Heights are measured down from the roof of a slider's tunnel, which is 41 wide.
- The part hangs the slider on the lower run of a belt loop, while the upper run travels freely the other way through the same tunnel.
- Belt: HTD 5 mm pitch, 20 wide, teeth 3 wide and 1.95 deep.
- Upper run: from 2.7 to 6.4 down. Lower run: teeth up, their tips 23.6 down, the flat between them 25.6 down.
- A pad, 70 × 40, closes on the belt from below. It has a channel 20.4 wide and 4.14 deep, and M3 threads 24 along and 16 across from the middle.
- Slider's deck: M4 clearance holes 10 along and 16 across.
- Clamp and pad are closed from above before the slider is rolled over them lengthwise.
- Peak pull along the belt: 162 N.
- 500 needed yearly.

The grip has to reach past a moving belt, so the block straddles it. It is 70 × 40 and 23 high, with an open passage in its top, 24 wide and 9 deep. The upper run has 2 mm free on each side and over 2.5 mm above and below.

Fourteen grooves in a rib on the underside take the lower run's teeth, 162 / 14 = 12 N each. The rib is 20 wide and 2.5 high and enters the pad's channel.

All screws stand in the two side walls, which are 8 mm thick. Four M3 go right down into the pad, with their heads sunk 6 mm so that the slider's roof passes over them. Four M4 threads between them take the deck's screws. The top edges at both ends are chamfered by 1 mm to lead the tunnel on.

It is milled from 6061 in two set-ups: teeth first, then the passage.

The model, in CadQuery:

```python
"""Lower clamp: straddles the belt's upper run and grips the lower one, 368 of the belt's 759 teeth from the place where its two ends are clamped.

Drawn upside down, with its teeth up: the face against the pad lies on z = 0 and the tunnel's roof at z = -23.07.
AXIS_Z, TUNNEL_Z and PASSAGE_Z are heights above the underside of the base that the slider runs on.
"""

import math
import cadquery as cq

PITCH = {2.5: 0.45, 3: 0.5, 4: 0.7, 5: 0.8, 6: 1}
TAP_DRILL = {2.5: 2.05, 3: 2.5, 4: 3.3, 5: 4.2, 6: 5}
CLEARANCE = {2.5: 2.9, 3: 3.4, 4: 4.5, 5: 5.5, 6: 6.6}
COUNTERBORE = {3: 6, 4: 8, 5: 9.5, 6: 11}
BELT_PITCH = 5
BELT_LAND = 0.57
TOOTH_GAP_DEPTH = 2.16
AXIS_Z = 31
MAIN_TEETH = 14
MAIN_BELT_W = 20
LEAD = MAIN_TEETH * BELT_PITCH
MAIN_R = LEAD / (2 * math.pi)
TUNNEL_Z = 46
CLAMP_L = 70
CLAMP_W = 40
CLAMP_RIB = 2.5
CLAMP_GROOVE_D = 3
CLAMP_R = 2
CLAMP_LEAD_IN = 1
CLAMP_SCREWS = [(x, y) for x in (-24, 24) for y in (-16, 16)]  # M3, sunk under the tunnel's roof
LOWER_SINK = 6
DECK_SCREWS = [(x, y) for x in (-10, 10) for y in (-16, 16)]  # M4
DECK_THREAD = 8
PASSAGE_W = 24
PASSAGE_Z = 37
LAND_R = MAIN_R - BELT_LAND
CLAMP_GROOVES = [(k + 0.5) * BELT_PITCH - CLAMP_L / 2 for k in range(CLAMP_L // BELT_PITCH)]
SIDES = (-1, 1)


def drilled_depth(m, thread):
    return thread + 3 * PITCH[m]


def toothed_rib():
    """The rib of a belt clamp, standing on z = 0: one groove for each tooth of the HTD 5M belt."""
    grooves = (
        cq.Workplane("XZ")
        .pushPoints([(x, CLAMP_RIB) for x in CLAMP_GROOVES])
        .slot2D(2 * TOOTH_GAP_DEPTH, CLAMP_GROOVE_D, 90)
        .extrude(MAIN_BELT_W, both=True)
    )
    return (
        cq.Workplane("XY")
        .box(CLAMP_L, MAIN_BELT_W, CLAMP_RIB, centered=(True, True, False))
        .cut(grooves)
    )


LOWER_JOINT_Z = AXIS_Z - LAND_R + CLAMP_RIB
LOWER_CLAMP_H = TUNNEL_Z - LOWER_JOINT_Z


def clamp_block(height):
    """Its joint face lies on z = 0; the ends of its back are chamfered to enter the slider's tunnel."""
    ends = (
        cq.Workplane("XZ")
        .pushPoints([(end * CLAMP_L / 2, -height) for end in SIDES])
        .polygon(4, 2 * CLAMP_LEAD_IN)
        .extrude(CLAMP_W, both=True)
    )
    return (
        cq.Workplane("XY")
        .rect(CLAMP_L, CLAMP_W)
        .extrude(-height)
        .edges("|Z")
        .fillet(CLAMP_R)
        .cut(ends)
    )


passage = cq.Workplane("XY", origin=(0, 0, -LOWER_CLAMP_H)).box(
    CLAMP_L, PASSAGE_W, TUNNEL_Z - PASSAGE_Z, centered=(True, True, False)
)

result = (
    clamp_block(LOWER_CLAMP_H)
    .union(toothed_rib())
    .cut(passage)
    .faces("<Z")
    .workplane(origin=(0, 0, 0))
    .pushPoints(CLAMP_SCREWS)
    .cboreHole(CLEARANCE[3], COUNTERBORE[3], LOWER_SINK)
    .pushPoints(DECK_SCREWS)
    .hole(4, DECK_THREAD)
    .pushPoints(DECK_SCREWS)
    .hole(TAP_DRILL[4], drilled_depth(4, DECK_THREAD))
)
```
